This is the lower half of a servo motor's terminal box; a lid closes it. Datum: middle of its underside, x to the pulley, y to the far side, z up.

- **Frame:** M4 threads at x ±28, y ±24. A 1.5 mm sponge gasket below is squeezed to 1, and so is the lid's.
- **Through the floor:** lead grommets, 17 across at (21, 0) and 23 at (-24, -5); an earth screw, reached from above, at (-16, 20).
- **Terminal board:** 16 x 58, screws to the frame at (0, ±24).
- **Receptacles, facing rearward:** power at y 16.5, z 26.4, flange 44.5 square, M3 on 34.9 square, shell 35.3; signal at y -22, z 30.6, flange 28.6, M3 on 23, shell 20.9.

Box and lid may rise 74 mm. Fitters wire everything by hand from above. Coolant mist, 2,000 a year.

The receptacles need a rear wall almost 49 mm high, while the fitter wants low walls. A seam that slopes at 27 degrees gives both: the base is about 49 mm high behind and 4 mm in front.

Thin walls with many details suit die casting in A380, with 2.5 mm walls and a 3 mm floor. The die parts along the sloping seam, and a slide forms the two receptacle pads. As the flanges stand only 2 mm apart, a web closes the slit between the pads. The shell holes are cast 0.7 to 1.3 mm over size, so they need no boring.

A 1 mm stop surrounds each screw, under the floor and at the seam. The gaskets are squeezed until metal meets metal, whoever tightens the screws.

The floor is open by 18 and 24 mm for the grommets, and by 13 mm over the earth screw. Two lugs beside the seam take the lid's M4 screws.

CAD program (FreeCAD, mm):

```python
"""Box base."""

import math
import FreeCAD as App
import Part
from FreeCAD import Vector

FOAM_GAP = 1
LEAD = 0.5  # gap round each grommet's collar
CLEARANCE = {3: 3.4, 4: 4.5, 5: 5.5, 6: 6.6}
BOX_L = 89
BOX_W = 82
BOX_H = 57
BOX_R = 3
BOX_WALL = 2.5
BOX_FLOOR = 3
SEAM_H, SEAM_ANGLE = 26.5, 27
BEAD_L, BEAD_W, BEAD_T, BEAD_R = 92.4, 85.4, 2.2, 4
DRAFT_OUT, DRAFT_IN = 1, 1.5
LUG_Y = 45.5
LUG_R = 7
LUG_CONE = 29
BASE_LUG_H = 6
BOX_SCREW_X = 28
BOX_SCREW_Y = 24
STOP_R = 3.3
LEAD_HOLES = (21, 0, 14), (-24, -5, 20)  # x, y and diameter in the frame below; the floor's holes are wider, for the grommets' collars
GROMMET_COLLAR = 1.5
EARTH_AT, EARTH_WINDOW = (-16, 20), 13  # the earth screw sits in the housing's bare pad, under a window in the floor
FLOOR_HOLES = [*[(x, y, d + 2 * (GROMMET_COLLAR + LEAD)) for x, y, d in LEAD_HOLES], (*EARTH_AT, EARTH_WINDOW)]
POWER = dict(at=(16.5, 26.4), face=-49.8, flange=44.5, pitch=34.9, t=4, barrel=40.9, length=21, shell=35.3)  # VG 95234 shell 24
SIGNAL = dict(at=(-22, 30.6), face=-52, flange=28.6, pitch=23, t=1.6, barrel=22.2, length=12, shell=20.9)  # MIL-C-26482 shell 14
SHELL_PLAY, PAD_DRAFT = 1.3, 2  # the cored holes clear the shells by 0.7 or more at their narrow ends
UP, DOWN = Vector(0, 0, 1), Vector(0, 0, -1)


def tan(angle):
    return math.tan(math.radians(angle))


def corners(width, height):
    return [(sx * width / 2, sy * height / 2) for sx, sy in ((1, 1), (-1, 1), (-1, -1), (1, -1))]


def placed(shape, placement):
    return shape.transformed(placement.toMatrix())


def rounded_rectangle(width, height, radius, z=0):
    centres = [Vector(x, y, z) for x, y in corners(width - 2 * radius, height - 2 * radius)]
    sides = [Vector(0, radius, 0), Vector(-radius, 0, 0), Vector(0, -radius, 0), Vector(radius, 0, 0)]
    edges = []
    for i in range(4):
        edges.append(Part.makeCircle(radius, centres[i], UP, 90 * i, 90 * i + 90))
        edges.append(Part.makeLine(centres[i] + sides[i], centres[(i + 1) % 4] + sides[i]))
    return Part.Wire(edges)


def rectangle(width, height, x, y, z=0):
    points = [Vector(x + dx, y + dy, z) for dx, dy in corners(width, height)]
    return Part.makePolygon(points + points[:1])


def drafted_block(width, height, radius, length, draft):
    """A rounded block that widens upwards from z = 0."""
    spread = length * tan(draft)
    return Part.makeLoft([
        rounded_rectangle(width, height, radius),
        rounded_rectangle(width + 2 * spread, height + 2 * spread, radius + spread, length),
    ], True, True)


BOX_SCREWS = corners(2 * BOX_SCREW_X, 2 * BOX_SCREW_Y)
TERMINAL_SCREWS = [(0, -BOX_SCREW_Y), (0, BOX_SCREW_Y)]
LUGS = [(0, -LUG_Y), (0, LUG_Y)]


def seam_layer(seam, bottom, top):
    """A broad slab parallel to the seam, between two heights over it."""
    size = 2 * BOX_L
    slab = Part.makeBox(size, size, top - bottom, Vector(-size / 2, -size / 2, bottom))
    return placed(slab, seam)


def box_rim(seam, lug_height):
    """The bead along the seam and the two screw lugs, on one side of the seam."""
    bead = Part.Face(rounded_rectangle(BEAD_L, BEAD_W, BEAD_R, -2 * BOX_H)).extrude(Vector(0, 0, 4 * BOX_H))
    rim = [bead.common(seam_layer(seam, -BEAD_T, 0))]
    for x, y in LUGS:
        lug = Part.makeCone(LUG_R, LUG_R - lug_height * tan(LUG_CONE), lug_height, Vector(x, y, 0), DOWN)
        rim.append(placed(lug, seam))
    return rim


def box_block(floor, inset, draft, edge):
    """The box's outside or its room: a block with draft that opens from a floor."""
    block = drafted_block(BOX_L - 2 * inset, BOX_W - 2 * inset, BOX_R - inset / 2.5, BOX_H, draft)
    block = block.makeFillet(edge, [e for e in block.Edges if e.CenterOfMass.z < 0.01])
    return block.translated(Vector(0, 0, floor))


BASE_SEAM = App.Placement(Vector(0, 0, SEAM_H), App.Rotation(Vector(0, 1, 0), SEAM_ANGLE))


def pad_face(socket):
    """The face that a receptacle is screwed to; its x runs along y, its y points up and its z into the box."""
    return App.Placement(Vector(socket["face"], *socket["at"]), App.Rotation(Vector(1, 1, 1), 120))


def pad_depth(socket):
    return -socket["face"] - BOX_L / 2 + BOX_WALL


def base_room():
    return box_block(BOX_FLOOR, BOX_WALL, DRAFT_IN, 1)


def shell_hole(socket):
    radius = (socket["shell"] + SHELL_PLAY) / 2
    depth = pad_depth(socket) + BOX_WALL
    return placed(Part.makeCone(radius, radius - depth * tan(DRAFT_IN), depth), pad_face(socket))


def stop(x, y, direction):
    return Part.makeCone(STOP_R + FOAM_GAP * tan(LUG_CONE), STOP_R, FOAM_GAP, Vector(x, y, 0), direction)


def base_casting():
    """The box's base as it leaves the die."""
    pads = []
    for socket in (POWER, SIGNAL):
        pad = drafted_block(socket["flange"], socket["flange"], 2, pad_depth(socket), PAD_DRAFT)
        pads.append(placed(pad, pad_face(socket)))

    # a web closes the slit between the two pads
    x, y = -POWER["flange"] / 2, SIGNAL["at"][1] - POWER["at"][1]
    width, height, depth = 10, SIGNAL["flange"] - 5, pad_depth(POWER)
    spread = depth * tan(PAD_DRAFT)
    web = Part.makeLoft([
        rectangle(width, height, x, y),
        rectangle(width + 2 * spread, height + 2 * spread, x, y, depth),
    ], True, True)
    pads.append(placed(web, pad_face(POWER)))

    base = box_block(0, 0, DRAFT_OUT, 1)
    for pad in pads:
        base = base.fuse(pad).removeSplitter()
    base = base.cut(seam_layer(BASE_SEAM, 0, 2 * BOX_H))

    for part in box_rim(BASE_SEAM, BASE_LUG_H):
        base = base.fuse(part).removeSplitter()
    stops = [placed(stop(x, y, UP), BASE_SEAM) for x, y in LUGS]
    stops += [stop(x, y, DOWN) for x, y in BOX_SCREWS + TERMINAL_SCREWS]
    base = base.multiFuse(stops).removeSplitter()

    base = base.cut(base_room())
    for socket in (POWER, SIGNAL):
        base = base.cut(shell_hole(socket))
    return base.removeSplitter()


def drill(x, y, radius, depth):
    """A hole's cylinder, to the same depth on both sides of its face."""
    return Part.makeCylinder(radius, 2 * depth, Vector(x, y, -depth))


holes = [drill(x, y, CLEARANCE[4] / 2, BOX_FLOOR + 1) for x, y in BOX_SCREWS + TERMINAL_SCREWS]
holes += [drill(x, y, d / 2, BOX_FLOOR + 1) for x, y, d in FLOOR_HOLES]
holes += [placed(drill(x, y, 2, BASE_LUG_H + 1), BASE_SEAM) for x, y in LUGS]
for socket in (POWER, SIGNAL):
    for x, y in corners(socket["pitch"], socket["pitch"]):
        holes.append(placed(drill(x, y, 1.5, pad_depth(socket) + 1), pad_face(socket)))

base = base_casting()
for hole in holes:
    base = base.cut(hole)

result = base.removeSplitter()
Part.show(result)
```
